This lid shuts the battery bay under a toy drone; children must not open it without a tool, and its screw must stay with it. Datum: the floor the toy stands on, z up, y to the nose, mm.

The bay's ceiling is at z 12.5. Battery and padding reach down to z 3.3, between curbs whose outer faces are at x ±11.1. The front wall spans y 26.4 to 27.3 and ends at z 3.3. It has two slots at x ±11.6, 1.25 wide, from z 4.95 to 8.4. The chassis ends at y −27.5.

At y −23.4 an M2 thread begins at z 9.2. The screw is M2 × 8, with thread on the last 3.2 only, a 1.4 waist and a head of 4 × 1.6.

Allow for a thumb pressing with 30 N, and for the lid meeting the ground in falls. Keep it 2 clear of the floor. Yearly need: 200,000.

The bay has no side walls of its own, so the lid is a tub with sides 0.95 thick at their foot and 0.76 at the rim, that run up to 0.15 below the ceiling. They also stiffen its 0.8 floor; I expect the thumb's 30 N to bend it by about 1, still to be tested. Injection-moulded PP survives the knocks, and the underside stays 2.5 above the floor.

The front is open. There each side ends in a hook, 3 high, that passes through a slot and stands 1.3 beyond the wall. The lid goes up first and then slides 2.5 forward, so it can't drop while the screw is in.

The screw's head sinks into a 4.4 well. Above the head is a hole of 1.65: the M2 thread is driven through it once, and the 1.4 waist then floats in it. Above that, a 2.3 bore, 3.8 long, gives the 3.2 of thread a place to wait when undone, so the screw stays in the lid.

The model, in FreeCAD:

```python
"""Door. A tub over the cell, open at the front. It slides forward until its hooks are through the bay's front wall, and takes one captive screw.
The model's z = 0 is the inner face of the door's floor, 3.3 above the ground that the toy stands on; x and y are the toy's."""

import math
import FreeCAD as App
import Part
from FreeCAD import Vector

DOOR_Z = 3.3  # inner face of the battery door
DECK_Z = 13.3  # top of the tray's deck
WALL, DRAFT, ROOT_R = 0.8, 0.6, 0.3
BAY_FRONT = 26.4
DOOR_W, DOOR_L, DOOR_R, DOOR_T, SKIRT_T, DOOR_PLAY = 24.2, 54.4, 2, 0.8, 0.95, 0.15
HOOK_Z, HOOK_H, HOOK_BITE = 1.8, 3, 2.2  # each side of the door ends in a hook that passes through the front wall
DOOR_SCREW_Y, DOOR_SINK_D, DOOR_SINK, DOOR_SEAT_T = -23.4, 4.4, 1.7, 1.2
DOOR_SCREW = dict(d=2, pitch=0.4, length=8, thread=3.2, waist=1.4, head_d=4, head_h=1.6)  # captive M2 with the head of ISO 7045
KEEPER_D, SCREW_ROOM_D = 1.65, 2.3  # the thread is driven once through the keeper hole; the waist then floats in it
INSERT_L = 3
DOOR_SCREW_Z = DOOR_Z - DOOR_T + DOOR_SINK
INSERT_Z = DOOR_SCREW_Z + DOOR_SCREW["length"] - INSERT_L


def lean(height, angle=DRAFT):
    return abs(height) * math.tan(math.radians(angle))


def rounded_outline(half, rear, front, radius, inset=0.0, z=0.0):
    """A rounded rectangle at the level z, symmetric about x = 0."""
    x, y0, y1, r = half - inset, rear + inset, front - inset, radius - inset
    up = Vector(0, 0, 1)
    return Part.Wire([
        Part.makeLine(Vector(x, y0 + r, z), Vector(x, y1 - r, z)),
        Part.makeCircle(r, Vector(x - r, y1 - r, z), up, 0, 90),
        Part.makeLine(Vector(x - r, y1, z), Vector(r - x, y1, z)),
        Part.makeCircle(r, Vector(r - x, y1 - r, z), up, 90, 180),
        Part.makeLine(Vector(-x, y1 - r, z), Vector(-x, y0 + r, z)),
        Part.makeCircle(r, Vector(r - x, y0 + r, z), up, 180, 270),
        Part.makeLine(Vector(r - x, y0, z), Vector(x - r, y0, z)),
        Part.makeCircle(r, Vector(x - r, y0 + r, z), up, 270, 360),
    ])


def drafted(outline, start, end, inset=0.0, angle=DRAFT):
    """A prism from the level start to the level end that narrows on its way."""
    wide = rounded_outline(*outline, inset, start)
    narrow = rounded_outline(*outline, inset + lean(end - start, angle), end)
    return Part.makeLoft([wide, narrow], True, True)


def hollow(outline, mouth, floor, inset, radius=ROOT_R, angle=DRAFT):
    """The room inside a moulded wall, rounded where it meets its floor."""
    room = drafted(outline, mouth, floor, inset, angle)
    return room.makeFillet(radius, [e for e in room.Edges if abs(e.CenterOfMass.z - floor) < 1e-3])


def pin(tip_d, root, tip, angle=DRAFT):
    """A round boss or core pin on the screw's axis between two levels, with the size of its tip."""
    radii = (tip_d / 2 + lean(tip - root, angle), tip_d / 2)[:: 1 if tip > root else -1]
    return Part.makeCone(*radii, abs(tip - root), Vector(0, DOOR_SCREW_Y, min(root, tip)))


def side_view(points, reach):
    """A prism across the door from its (y, z) outline, with the same reach to each side."""
    corners = [Vector(-reach, y, z) for y, z in points]
    return Part.Face(Part.makePolygon(corners + corners[:1])).extrude(Vector(2 * reach, 0, 0))


half, rear, front, tip = DOOR_W / 2, -DOOR_L / 2, BAY_FRONT - DOOR_PLAY, BAY_FRONT + HOOK_BITE
skirt_h, seat, tube = DECK_Z - WALL - DOOR_PLAY - DOOR_Z, DOOR_SCREW_Z + DOOR_SEAT_T - DOOR_Z, INSERT_Z - DOOR_Z
plan = (half, rear, tip + 4, DOOR_R)

door = drafted(plan, 0, skirt_h)
door = door.fuse(Part.Face(rounded_outline(*plan)).extrude(Vector(0, 0, -DOOR_T))).removeSplitter()
door = door.makeFillet(0.4, [e for e in door.Edges if abs(e.CenterOfMass.z + DOOR_T) < 1e-3])
door = door.cut(hollow(plan, skirt_h, 0, SKIRT_T - lean(skirt_h)))

# side view, with the hooks
hook_top = HOOK_Z + HOOK_H
door = door.common(side_view([
    (rear - 1, -DOOR_T), (front, -DOOR_T), (front, HOOK_Z), (tip - 0.8, HOOK_Z), (tip, HOOK_Z + 0.6),
    (tip, hook_top - 0.6), (tip - 0.8, hook_top), (front, hook_top),
    (front - lean(skirt_h), skirt_h), (rear - 1, skirt_h),
], DOOR_W))

# the floor runs on under the front wall
door = door.fuse(side_view([
    (front, -DOOR_T), (-rear - 0.3, -DOOR_T), (-rear, 0.3 - DOOR_T), (-rear, 0), (front, 0),
], half - SKIRT_T - 0.5)).removeSplitter()

# the screw's well, and the tube in which its thread waits when it is undone
door = door.fuse(pin(DOOR_SINK_D + 2 * WALL, 0, seat)).removeSplitter()
door = door.fuse(pin(SCREW_ROOM_D + 2 * WALL, seat, tube)).removeSplitter()
rib = (SKIRT_T / 2, DOOR_SCREW_Y - 1.5 * SCREW_ROOM_D, DOOR_SCREW_Y - 0.5 * SCREW_ROOM_D, 0.1)
door = door.fuse(drafted(rib, seat, tube)).removeSplitter()
door = door.cut(pin(SCREW_ROOM_D, tube, seat))
under = Vector(0, DOOR_SCREW_Y, -DOOR_T)
door = door.cut(Part.makeCylinder(DOOR_SINK_D / 2, DOOR_SINK, under))
door = door.cut(Part.makeCylinder(KEEPER_D / 2, tube + DOOR_T, under))

result = door.removeSplitter()
Part.show(result)
```
